A small servo motor turns the robot's forearm through a toothed belt. I need the plate that holds this motor and lets us tension the belt.

Datum is the forearm's axis, y up. The housing offers a flat pad, 57 mm in diameter but cut off at y 4, with M4 threads at (±23, −4). A cable tube of 24 mm turns on the axis and must pass freely. The motor's axis is at y 33, and should move 1 mm either way. The motor is 40 mm square, 54 mm over its corners, with a 30 mm pilot and four M4 clearance holes on a 46 mm circle at 45°. Its screws come from the motor's side.

The belt runs about 15 mm in front and pulls the shaft down with up to 120 N. A cover closes the space 55 mm above the datum. 300 a year.

The plate is flat, so a laser cuts it from 4 mm S235. Steel gives the four M4 motor threads a firm hold in that thickness. It is tapped and zinc plated.

The outline joins two shapes: a 57 mm disc that matches the pad, and a 41 mm square round the motor, with its corners trimmed to the motor's own. Its top is at y 53.5, so it still clears the cover when the belt is tightened by the full millimetre.

The tension comes from two upright slots, 4.5 mm wide with 2 mm between end centres. The tube gets a 27 mm hole and the pilot one of 30.3 mm.

The pull bends the plate where it leaves the pad: 120 × 15.5 = 1,860 N mm. About 30 mm of width is left there beside the tube's hole, so the stress is 1,860 / (30 × 4² / 6) = 23 MPa.

CAD program (build123d, mm):

```python
"""J4 motor plate. Its slots set the belt's tension."""

from collections import namedtuple
from math import cos, radians, sin
from build123d import *

Screws = namedtuple("Screws", "name body plane points size length grip head", defaults=["ISO4762"])  # heads bear on the plane
CLEARANCE = {3: 3.4, 4: 4.5, 5: 5.5, 6: 6.6, 8: 9, 12: 13}


def front(x, y=0, z=0):
    return Plane((x, y, z), (0, 1, 0), (1, 0, 0))


def rear(x, y=0, z=0):
    return Plane((x, y, z), (0, -1, 0), (-1, 0, 0))


def polar(r, angle):
    return r * cos(radians(angle)), r * sin(radians(angle))


def circle_of(count, d, first=0):
    return tuple(polar(d / 2, first + 360 * k / count) for k in range(count))


ELBOW_OFFSET = 35
Servo = namedtuple("Servo", "side corner pilot circle screw flange body brake_d brake encoder_d encoder shaft_d shaft rotor_d lead end_tap")
SERVO_100 = Servo(40, 54, 30, 46, 4, 5, 52, 38, 27, 36, 16, 8, 20, 20, 5, None)
J4_TUBE_D = 24
J4_AT = (0, ELBOW_OFFSET)
J4_MOTOR_X, J4_CENTRES, MOTOR_PLATE_T = 111, 33, 4  # belt 165-3M
J4_PLATE_D, J4_PLATE_WAY = 57, J4_TUBE_D + 3  # outside diameter and the tube's hole, the same in the plate and the pad under it
J4_PLATE = Screws("J4 plate screw", "elbow", front(J4_MOTOR_X + MOTOR_PLATE_T, *J4_AT), ((-23, -4), (23, -4)), 4, 12, MOTOR_PLATE_T, "ISO4017")
J4_MOTOR = Screws("J4 motor screw", "elbow", rear(J4_MOTOR_X - SERVO_100.flange, 0, ELBOW_OFFSET + J4_CENTRES), circle_of(4, SERVO_100.circle, 45), 4, 10, SERVO_100.flange)
CUT = Mode.SUBTRACT

with BuildPart() as part:
    with BuildSketch():
        with Locations((0, J4_CENTRES)):
            Rectangle(SERVO_100.side + 1, SERVO_100.side + 1)
            Circle(SERVO_100.corner / 2, mode=Mode.INTERSECT)
        Circle(J4_PLATE_D / 2)
        Circle(J4_PLATE_WAY / 2, mode=CUT)
        with Locations((0, J4_CENTRES)):
            Circle(SERVO_100.pilot / 2 + 0.15, mode=CUT)
            with Locations(*J4_MOTOR.points):
                Circle(J4_MOTOR.size / 2, mode=CUT)
        with Locations(*J4_PLATE.points):
            SlotCenterToCenter(2, CLEARANCE[4], rotation=90, mode=CUT)
    extrude(amount=MOTOR_PLATE_T)

result = part.part
```
